- Links a crank pin to the upper end of a rocking leg in a small walking robot.
- Both joints are M3 screws, parallel, 80.5 mm apart. Each joint turns at up to 50 cycles a minute.
- Nylon washers, 9.5 mm across, bear on the inner face at both joints. On the outer face it's a washer, a 6 mm spacer or a 12.2 mm screw cover.
- The layer is 1.6 mm deep between washers, with other links sweeping past on either side.
- Load: 50 N, push or pull, when a pupil holds the leg and the servo stalls 20 degrees from dead centre.
- Used at front and rear, left and right: 8,000 a year. Schools keep spares, so one kind is wanted.

With 80.5 mm between joints and a layer only 1.6 mm deep, the arm has to be a thin flat strip, and pushing is what could fail it. In 1.5 mm aluminium, 12.7 mm wide, it buckles at π² x 70,000 x 3.57 / 80.5² = 380 N, over seven times the load. In pull, the 14 mm² left beside a hole sees under 4 MPa.

The width also gives each 9.5 mm washer a full seat, with 1.6 mm of metal beyond it.

I cut it by laser from 5052-H32 with two 3.2 mm holes and round ends, then tumble it. It is symmetric end for end and face for face, so one blank fits all four places and can't be put in the wrong way round. The holes run straight on the screws. They wear in time, and the strip is then replaced.

The part in build123d (millimetres):

```python
"""Push arm."""

from build123d import *

SHEET = 1.5
HOLE = 3.2
LINK_W = 12.7
ARM = 80.5

with BuildPart() as arm:
    with BuildSketch():
        with Locations((ARM / 2, 0)):
            SlotCenterToCenter(ARM, LINK_W)
        with Locations((0, 0), (ARM, 0)):
            Circle(HOLE / 2, mode=Mode.SUBTRACT)
    extrude(amount=SHEET)

result = arm.part
```
